- One sheet of a servo motor's stator stack, 45 mm long in all; the stack makes 28.6 N m at peak.
- Inside it turns an eight-pole magnet rotor, 102.6 mm across, at up to 3000 rpm.
- Outside, an aluminium frame with a 160.0 mm bore is put on at 180 °C. It must still grip at 100 °C.
- Twelve tooth coils, each 121 turns of 0.71 mm wire, wound in place by a needle that needs a 3 mm passage. A 0.25 mm liner covers each slot.
- Moulded end pieces locate on each tooth's centreline with a 2.4 mm peg, 73.5 mm from the axis.
- 20,000 motors a year; the number of sheets follows from the thickness chosen.

Eight poles at 3000 rpm make the flux alternate at 200 Hz. At that frequency 0.5 mm M400-50A is thin enough, and the stack takes 90 sheets. That is 1.8 million a year, which calls for a progressive die.

The outside is 160.25 mm. Aluminium outgrows steel by about 0.15 mm at 100 °C, so 0.10 mm of the 0.25 mm grip remains. The bore is 104 mm, 0.7 mm from the rotor on each side.

The teeth are 15 mm wide with parallel flanks, so the flux density stays even along them. Behind a slot the yoke is 7.7 mm at its narrowest, just over half a tooth, because a tooth's flux divides to both sides. The slot's mouth is 3 mm, the needle's passage. Peg holes of 2.5 mm stand in the yoke behind each tooth, outside the winding space.

The part in build123d (millimetres):

```python
"""Stator lamination."""

import math
from build123d import *

def polar(radius, angle):
    return radius * math.cos(math.radians(angle)), radius * math.sin(math.radians(angle))


def turned_by(x, y, angle):
    c, s = polar(1, angle)
    return x * c - y * s, x * s + y * c


STATOR_OD = 160
TEETH, STATOR_BORE = 12, 104
SHEET = 0.5
SHRINK_FIT = 0.25  # the frame goes on at 180 C; at 100 C it is still 0.1 tight
TOOTH_WIDE, SHOE_BACK, YOKE_FACE, SLOT_OPENING = 15, 54, 70, 3
SLOT_CORNER_R, SLOT_FLOOR_R = 0.5, 2
PEG_AT = 73.5
PEG_D = 2.4
PEG_PLAY = 0.1
TOOTH_ANGLES = [180 / TEETH + 360 / TEETH * k for k in range(TEETH)]
PEGS = [polar(PEG_AT, a) for a in TOOTH_ANGLES]


def outline(points):
    """A polygon from (x, y) or (x, y, corner radius)."""
    area = sum(a[0] * b[1] - a[1] * b[0] for a, b in zip(points, points[1:] + points[:1]))
    with BuildSketch() as flat:
        Polygon(*[p[:2] for p in (points if area > 0 else points[::-1])], align=None)
        for p in points:
            if len(p) == 3:
                fillet(flat.vertices().sort_by_distance((p[0], p[1], 0))[0], p[2])
    return flat.sketch


def slot_corners():
    """One winding slot, about the x axis, open toward the bore."""
    half = 180 / TEETH
    neck = (SHOE_BACK - SLOT_OPENING / 2 * math.sin(math.radians(half))) / math.cos(math.radians(half))
    side = [(STATOR_BORE / 2 - 3, -SLOT_OPENING / 2), (neck, -SLOT_OPENING / 2, 0.4),
            (*turned_by(SHOE_BACK, TOOTH_WIDE / 2, -half), SLOT_CORNER_R), (*turned_by(YOKE_FACE, TOOTH_WIDE / 2, -half), SLOT_CORNER_R)]
    return [*side, (YOKE_FACE / math.cos(math.radians(half)), 0, SLOT_FLOOR_R), *mirrored(side)]


def mirrored(points):
    """The way back along the other side of the x axis."""
    return [(x, -y, *r) for x, y, *r in points[::-1]]


with BuildPart() as sheet:
    with BuildSketch():
        Circle((STATOR_OD + SHRINK_FIT) / 2)
        Circle(STATOR_BORE / 2, mode=Mode.SUBTRACT)
        with PolarLocations(0, TEETH):
            add(outline(slot_corners()), mode=Mode.SUBTRACT)
        with Locations(PEGS):
            Circle((PEG_D + PEG_PLAY) / 2, mode=Mode.SUBTRACT)
    extrude(amount=SHEET)

result = sheet.part
```
